Each landing leg of a drone ends on a horizontal skid, and this joint connects the two tubes. Origin: where their axes cross, at 90°.

- Skid: carbon tube, 10 mm outside, running through the joint.
- Leg: carbon tube, 16 mm outside and 14 mm inside, ending 12 mm from the skid's axis. Its end has two notches, 4 mm wide and 5.5 mm deep, on the sides square to the skid.
- Both tubes are ground to within 0.05 mm. Neither may slip or rattle, and the skid's heading must not depend on friction.
- Flat ground lies 10.5 mm below the skid's axis; the joint stays clear of it. The leg leans 18° from upright, square to the skid.
- Landing: 35 N upward, up to 137 mm along the skid. This twists the leg with 1.5 N·m and bends the joint with 4.6 N·m.
- Taken apart with hex keys. Outdoors. 20,000 a year.

One slit moulding in PA6-GF30 can clamp both tubes, with three M2.5 screws and lock nuts: two through ears beside the leg, one between leg and skid.

Two tubes in one clamp compete. If both bores matched their tubes, the halves could stop on the leg and leave the skid loose. The skid's bore is therefore 9.9 mm, which the tube springs open, and the leg's is 16.1 mm, with play until the screws close it.

Two keys, 3.8 mm wide and 5 mm high, enter the leg's notches. Over a 15 mm spacing the twist puts 1,480 / 15 = 99 N on each, or 32 MPa on the 3.1 mm of straight flank against the 1 mm tube wall.

The bar round the skid is 40 mm long and 13.4 mm thick, so it stays 3.8 mm off the ground. The leg sits only 12.5 mm deep, and the 4.6 N·m of bending there still has to be tested.

The part in build123d (millimetres):

```python
"""Tee clamp."""

from functools import cache
from build123d import *

DRAFT = 1
LEAD_IN = 0.5
SIDES = (1, -1)
M25, M3 = 2.5, 3
CLEAR = {M25: 2.7, M3: 3.2}
NUT = {M25: (5, 2, 2.75), M3: (5.5, 2.4, 4)}  # ISO 10511 lock nuts: across flats, height of the hexagon and in all
TRAP_PLAY, TRAP_REACH = 0.2, 4
LEG_D = 16
TEE_D, TEE_H, TEE_THROAT, TEE_BAR_D, TEE_BAR_L = 20, 24.5, 12.8, 13.4, 40
TEE_SLIT = (1, 1.5)  # at the skid and at the rim; the three screws close it until the tubes are gripped, with about 150 N each
TEE_SKID_BORE, TEE_LEG_BORE = 9.9, 16.1
TEE_STOP = 12
LEG_NOTCH, KEY_PLAY, KEY_FROM = (5.5, 4), 0.2, 6  # two keys in the tee enter notches of this depth and width, and keep the skid's heading
TEE_POCKET = (12.6, 5.4, 6.8)  # diameter, rib round the screw, floor
EAR_REACH, EAR_HEIGHT, EAR_D, EAR_TOP, EAR_SEAT = 13.3, 20.4, 7.8, 4.2, 3.2
TEE_SCREW_HEIGHT, TEE_BOSS_D, TEE_BOSS_TOP, TEE_SEAT = 8.5, 8.4, 8.8, 7.2
TEE_SCREWS = [(-EAR_REACH, EAR_HEIGHT, EAR_SEAT), (EAR_REACH, EAR_HEIGHT, EAR_SEAT), (0, TEE_SCREW_HEIGHT, TEE_SEAT)]


def both_sides(points):
    """An outline that is symmetric about its second axis, from its right half."""
    return [*points, *[(-u, v) for u, v in reversed(points)]]


def nut_trap(size, plane):
    """A hexagonal recess from its floor on the plane outward; it takes a nut, or the screw's head."""
    with BuildPart() as trap:
        with BuildSketch(plane):
            RegularPolygon((NUT[size][0] + TRAP_PLAY) / 2, 6, major_radius=False, rotation=30)
        extrude(amount=TRAP_REACH, taper=-DRAFT)
    return trap.part


@cache
def tee_skin():
    """The skid lies along x, the leg along y, and the three screws along z."""
    traps = [nut_trap(M25, Plane((x, y, side * seat), x_dir=(1, 0, 0), z_dir=(0, 0, side))) for x, y, seat in TEE_SCREWS for side in SIDES]
    stop = Plane.XZ.offset(-TEE_STOP)
    with BuildPart() as skin:
        with BuildSketch(stop):
            Circle(TEE_D / 2)
        extrude(amount=TEE_STOP - TEE_H)
        with BuildSketch(stop):
            Circle(TEE_D / 2)
        with BuildSketch(Plane.XZ):
            Ellipse(TEE_D / 2, TEE_THROAT / 2)
        loft()
        Cylinder(TEE_BAR_D / 2, TEE_BAR_L, rotation=(0, 90, 0))
        # Ears, and the boss of the middle screw
        with BuildSketch():
            with Locations((0, EAR_HEIGHT)):
                SlotCenterToCenter(2 * EAR_REACH, EAR_D)
        extrude(amount=EAR_TOP, taper=DRAFT, both=True)
        with BuildSketch():
            with Locations((0, TEE_SCREW_HEIGHT)):
                Circle(TEE_BOSS_D / 2)
        extrude(amount=TEE_BOSS_TOP, taper=2 * DRAFT, both=True)
        add(traps, mode=Mode.SUBTRACT)
        with Locations(*[(x, y) for x, y, _ in TEE_SCREWS]):
            Hole(CLEAR[M25] / 2)
    return skin.part


@cache
def tee_leg_hollow():
    """The leg's seat with its two keys, the coring under its stop, and the slit that runs down into the skid's bore."""
    (across, rib, floor), (depth, width), r = TEE_POCKET, LEG_NOTCH, TEE_LEG_BORE / 2
    with BuildPart() as hollow:
        with BuildSketch():
            Polygon((0, TEE_STOP), (r, TEE_STOP), (r, TEE_H - LEAD_IN), (r + LEAD_IN, TEE_H), (0, TEE_H), align=None)
        revolve(axis=Axis.Y)
        for side in SIDES:
            with BuildSketch(Plane.XY.offset(side * KEY_FROM)):
                with Locations((0, TEE_STOP)):
                    SlotOverall(2 * (depth - LEAD_IN), width - KEY_PLAY, rotation=90)
            extrude(amount=side * LEG_D / 2, mode=Mode.SUBTRACT)
        with BuildSketch(Plane.XZ.offset(-TEE_STOP)):
            Circle(across / 2)
            Rectangle(rib, across, mode=Mode.SUBTRACT)
        extrude(amount=TEE_STOP - floor, taper=DRAFT)
        with BuildSketch(Plane.YZ):
            Polygon((0, -TEE_SLIT[0] / 2), (TEE_H, -TEE_SLIT[1] / 2), (TEE_H, TEE_SLIT[1] / 2), (0, TEE_SLIT[0] / 2), align=None)
        extrude(amount=TEE_BAR_L / 2, both=True)
    return hollow.part


@cache
def tee_skid_hollow():
    end, r = TEE_BAR_L / 2, TEE_SKID_BORE / 2
    with BuildPart() as hollow:
        with BuildSketch():
            Polygon(*both_sides([(end, 0), (end, r + LEAD_IN), (end - LEAD_IN, r)]), align=None)
        revolve(axis=Axis.X)
    return hollow.part


skin, hollows = tee_skin(), [tee_leg_hollow(), tee_skid_hollow()]
with BuildPart() as tee:
    add(skin)
    add(hollows, mode=Mode.SUBTRACT)

result = tee.part
```
